Under the nose of a 35 kg drone, a sprung landing leg is screwed up against a hardpoint inside the hull; this part is that hardpoint. Its datum is the centre of the screw pattern: four M5 screws from below, 32 mm to either side and 22 mm ahead and behind, each inside a 12 mm pillar that bears on the underside.

The part spans two plywood webs, 6 mm thick with inner faces 90 mm apart. Each web has a slot 60.2 mm long, centred on the datum and cut to suit the part's thickness. In the worst landing one foot takes 800 N upwards, 340 mm to the side and 80 mm ahead. Nobody can reach the top side with a spanner. Build 200 a year, and keep it light.

The one-footed landing pulls hardest on the far rear screw: 800 x (340 / 128 + 80 / 88 - 1 / 4) = 2.65 kN. With no access from above, the screws need threads in the part itself. In 6.35 mm of 6061-T6 an M5 thread has about half of π x 5 x 6.35, or 50 mm², in shear. That gives 53 MPa, well under what the alloy bears.

So it is a plate, laser-cut, drilled and tapped. Tabs 60 mm long are glued into the webs' slots, and shoulders 64 mm long stop against the inner faces, which sets the webs' spacing. A 48 x 46 mm window saves 37 g. Its edge lies 8 mm from the screw axes, so each 12 mm pillar still bears all round. The plate is anodised, to give the glue a sound surface.

CAD program (FreeCAD, mm):

```python
"""Leg plate. Its tabs are bonded into the nose webs; the leg's screws go into its tapped holes.

The datum, the centre of the screw pattern, lies at (0, 1480, 0) here: y runs forward, and z up from the underside.
"""

import FreeCAD as App
import Part
from FreeCAD import Vector

THICK_PLY = 6
NOSE_WEB_X = 45
LEG_T = 6.35
HIP_Y = 1480
HIP_TAB = 60
LEG_BOLTS = [(x, HIP_Y + y) for x in (32, -32) for y in (-22, 22)]


def plate(width, depth):
    return Part.makeBox(width, depth, LEG_T, Vector(-width / 2, HIP_Y - depth / 2, 0))


body = plate(2 * NOSE_WEB_X, HIP_TAB + 4)
tabs = plate(2 * (NOSE_WEB_X + THICK_PLY), HIP_TAB)
outline = body.fuse(tabs).removeSplitter()

window = plate(48, HIP_TAB - 14)
corners = [e for e in window.Edges if e.BoundBox.ZLength > LEG_T / 2]
window = window.makeFillet(8, corners)

holes = [Part.makeCylinder(2.5, LEG_T, Vector(x, y, 0)) for x, y in LEG_BOLTS]

result = outline.cut([window] + holes)
Part.show(result)
```
